A grinding robot's turret turns on a fixed drum, and the seam between them must keep abrasive dust away from the reducer inside.

- The drum's top face is the datum. It has a rebate of Ø286 mm, 4 mm deep, whose floor runs inward to the drum's bore of Ø274.
- The turret's flat foot turns 1 mm above the datum, up to 175° each way at 148°/s.
- The seal must stay in the rebate without fasteners and touch the foot all round, although both faces are only milled.
- It carries no load and runs without lubrication.
- 300 a year.

The seal has to fill 5 mm of height, 4 in the rebate and 1 in the seam, and rub on a milled iron face without oil. Wool felt does that: it gives way to small errors in the faces and catches dust in its fibres. I make it 6 mm thick, so the turret squeezes it by 1 mm and it keeps touching as it wears.

The outside is Ø286, the size of the rebate, whose wall holds it in place. The bore is Ø274, level with the drum's own, so the felt rests on the full 6 mm of floor and nothing hangs inward over the reducer. At the rubbing radius of 140 mm the foot passes at 2.6 rad/s × 0.14 = 0.36 m/s, which is slow for felt.

A plain flat ring can be cut by laser from sheet, with no tool to pay for.

The model, in CadQuery:

```python
"""Dust ring, as cut. z = 0 is its underside, on the rebate's floor, 4 mm below the drum's top face."""

import cadquery as cq

DRUM_R = 149
DRUM_WALL = 12
FELT_D = 286
FELT_THICK = 6

result = (
    cq.Workplane("XY")
    .circle(FELT_D / 2)
    .circle(DRUM_R - DRUM_WALL)
    .extrude(FELT_THICK)
)
```
